Our camera looks down through a ring light at shiny blister packs, and bare LEDs would show up in them as a circle of bright dots. Design the piece that softens the light.

The housing is a ring, 104 mm outside and 54 inside, open at the bottom, with walls 2 mm thick. The board with its white LEDs lies 13 mm above the open edge and takes about 3 W. Three pillars end level with that edge, on a 79 mm circle at 90, 180 and 270 degrees, with M3 threads 7 mm deep; M3 x 8 screws are in stock.

The camera's view through the middle must stay clear. The piece is wiped now and then. We build 100 lights a year.

Opal acrylic scatters the light of single LEDs while letting much of it through, and at 3 W the heat does it no harm. A frosted clear sheet would scatter less and show every fingerprint.

The shape is a flat ring, 104 mm outside and 54 inside. It covers both walls of the housing, so no bare light escapes past an edge, and it leaves the camera's opening as it is. Lying on the open edge, it keeps the full 13 mm from the board, which gives each LED's light room to spread.

I take 3 mm sheet: stiff enough between three screws, and an 8 mm screw then has 5 mm of thread in the pillar. The holes are 3.4 mm, so the acrylic isn't strained when it warms up. Laser cutting leaves clean edges and needs no tool.

The part in build123d (millimetres):

```python
"""Diffuser."""

import math
from build123d import *

RING_D = 104
RING_BORE = 54
DIFFUSER = 3
RING_BOLT_CIRCLE = 79
RING_BOARD_SCREWS = [(RING_BOLT_CIRCLE / 2 * math.cos(math.radians(a)), RING_BOLT_CIRCLE / 2 * math.sin(math.radians(a))) for a in (90, 180, 270)]
CLEAR = {3: 3.4, 4: 4.5, 5: 5.5, 6: 6.6, 8: 9, 12: 13}
CUT = Mode.SUBTRACT

with BuildPart() as diffuser:
    with BuildSketch():
        Circle(RING_D / 2)
        Circle(RING_BORE / 2, mode=CUT)
        with Locations(*RING_BOARD_SCREWS):
            Circle(CLEAR[3] / 2, mode=CUT)
    extrude(amount=DIFFUSER)

result = diffuser.part
```
